On our quadcopter the arms can swing a little in their own plane on the play of their root screws, 1.6 mm at the motor. I want a tie on each side of the craft that stops this, so 2,000 a year.

Take the craft's centre as datum, x to the side, y fore and aft. The two arms on a side run out at 45 degrees to x and are 5 mm thick. Each has a lug on the side that faces the other, reaching 16.5 mm from the arm's centre line, with two 3.2 mm holes for M3, at (108.9, ±91.9) and (114.6, ±97.6). The tie lies flat against their undersides. Screws are driven from above, and users shouldn't have to hold or lose anything below. The hub ends at x = 62.5. The tie carries no lift, only the sideways forces between the arms. Keep it light; it flies in the wet.

Once tight, two screws at each end hold the angle of both arms, where one would only hold the distance. It is their grip that does it, not their fit: 0.2 mm of play in holes 8 mm apart lets an arm turn 1.4 degrees each way while the screws are loose. So the arms are squared first and the screws tightened after, and the screws have a locking patch to keep them tight. The forces lie in the plane of the tie, so a thin flat strip does the job: 2 mm carbon plate, routed with the weave along it.

The strip is 205 mm long, with a straight inner edge at x = 103. It is 8 mm wide over the middle 70 mm and widens to 16.5 at the ends to take the screws, which sit on a 45 degree line. The end is cut at the same angle, along the arm, with about 2.5 mm left between the cut and the holes. A small window near each end takes out some material.

The holes are 4.2 mm, for knurled M3 nuts pressed in from below. They stay in the strip when an arm is changed, and the screws need only a key from above.

The model, in CadQuery:

```python
"""Brace. Its straight inner edge lies on the y axis."""

from math import cos, radians, sin, sqrt
import cadquery as cq

PRESS_NUT_HOLE = 4.2
LUG_R = 146
LUG_SCREW_PITCH, LUG_SCREW_OFFSET = 8, 12
PLATE_T = 2
BRACE_X, BRACE_W, BRACE_END_W = 103, 8, 16.5
BRACE_WAIST_L, BRACE_L, BRACE_RADIUS = 70, 205, 2
BRACE_END_CUT = 10  # the end runs along the arm
BRACE_WEB, BRACE_SPINE, BRACE_WINDOW_Y, BRACE_WINDOW_GAP, BRACE_WINDOW_RADIUS = 2, 7.5, 70.5, 5, 1.4


def on_arm(along, across, angle):
    """A point of the arm that stands at this angle, as x and y from the middle of the hub."""
    c, s = cos(radians(angle)), sin(radians(angle))
    return along * c - across * s, along * s + across * c


LUG_SCREWS = [(LUG_R + side * LUG_SCREW_PITCH / 2, LUG_SCREW_OFFSET) for side in (1, -1)]
BRACE_HOLES = [(x, end * y) for x, y in (on_arm(along, -across, 45) for along, across in LUG_SCREWS) for end in (1, -1)]

waist, end = BRACE_WAIST_L / 2, BRACE_L / 2
slope = (BRACE_END_W - BRACE_W) / (end - waist)
# The window's wide end runs along the lug, at 45 degrees: there y = x + lug_edge
lug_edge = BRACE_X - (LUG_SCREW_OFFSET + BRACE_WINDOW_GAP) * sqrt(2)
web_x = BRACE_W - BRACE_WEB - slope * waist  # and along the outer web x = web_x + slope * y
far_y = (lug_edge + web_x) / (1 - slope)

window = (
    cq.Workplane("XY")
    .polyline([
        (BRACE_SPINE, BRACE_WINDOW_Y),
        (web_x + slope * BRACE_WINDOW_Y, BRACE_WINDOW_Y),
        (far_y - lug_edge, far_y),
        (BRACE_SPINE, BRACE_SPINE + lug_edge),
    ])
    .close()
    .extrude(PLATE_T)
    .edges("|Z")
    .fillet(BRACE_WINDOW_RADIUS)
)

tip = [(BRACE_END_W, end), (BRACE_END_CUT, end), (0, end - BRACE_END_CUT)]
brace = (
    cq.Workplane("XY")
    .polyline([(0, 0), (BRACE_W, 0), (BRACE_W, waist), *tip])
    .close()
    .extrude(PLATE_T)
    .edges("|Z")
    .edges("not <Y")
    .fillet(BRACE_RADIUS)
    .cut(window)
    .mirror("XZ", union=True)
    .faces(">Z")
    .workplane(origin=(0, 0, 0))
    .pushPoints([(x - BRACE_X, y) for x, y in BRACE_HOLES])
    .hole(PRESS_NUT_HOLE)
)

result = brace
```
